A base for the upright posts that carry board reels in a warehouse.

- The post is a 60 mm square steel tube, up to 3.8 m tall, standing centrally on this part.
- Below is a concrete floor. The site crew fixes the part with M12 floor anchors, and needs access to them from above.
- Weight on one base: about 1 kN.
- Someone may lean on the post: 300 N at 1.5 m, from any side. Assume that one base takes it alone.
- Six in each line, 180 a year.

Leaning gives 300 N x 1.5 m = 450 Nm, and that matters more than the weight. A wide square plate with an anchor near each corner resists it from every side.

The plate is 200 x 200 mm with four 14 mm holes at 70 mm from both centre lines. When the post is pushed, two anchors pull against the far edge, 170 mm away: 450 / 0.17 = 2.6 kN, or 1.3 kN each. They lie 40 mm outside the tube, so there is room for a socket.

With the post's weight, up to 3.6 kN presses on that far edge, 70 mm outside the tube, and bends the plate with 252 Nm. At 10 mm thick and 200 mm wide it sees about 76 N/mm², a third of the steel's yield. S235 is laser-cut, holes included, and welded to the post. The holes leave 2 mm of play round an M12 anchor for drilling errors in concrete.

The part in build123d (millimetres):

```python
"""Tower foot. Its four holes take the site's floor anchors"""

from itertools import product as product_of
from build123d import *

X, Y, Z = Vector(1, 0, 0), Vector(0, 1, 0), Vector(0, 0, 1)
CUT = Mode.SUBTRACT
TOWER_FOOT = (200, 200, 10)


def block(xs, ys, zs, mode=Mode.ADD, radius=0):
    """A box between pairs of coordinates; radius rounds its upright edges."""
    with BuildSketch(Plane.XY.offset(min(zs)), mode=Mode.PRIVATE) as plan:
        with Locations((sum(xs) / 2, sum(ys) / 2)):
            size = abs(xs[1] - xs[0]), abs(ys[1] - ys[0])
            RectangleRounded(*size, radius) if radius else Rectangle(*size)
    extrude(plan.sketch, amount=abs(zs[1] - zs[0]), dir=Z, mode=mode)


def rod(d, start, way, length, mode=Mode.ADD):
    with Locations(pose(start, way)):
        Cylinder(d / 2, length, align=(Align.CENTER, Align.CENTER, Align.MIN), mode=mode)


def plate(length, width, thickness, middle=(0, 0)):
    """A plate on z = 0 with its corners rounded."""
    block(both(length / 2, middle[0]), both(width / 2, middle[1]), (0, thickness), radius=min(5, width / 5))


def pose(at=(0, 0, 0), up=Z, along=None):
    """A place whose z looks along up, and whose x runs along along."""
    return Location(Plane(Vector(at), along or (Y if abs(up.X) > 0.9 else X), up))


def both(half, middle=0):
    return middle - half, middle + half


with BuildPart() as piece:
    plate(*TOWER_FOOT)
    for x, y in product_of(both(70), both(70)):
        rod(14, (x, y, 0), Z, TOWER_FOOT[2], CUT)

result = piece.part
```
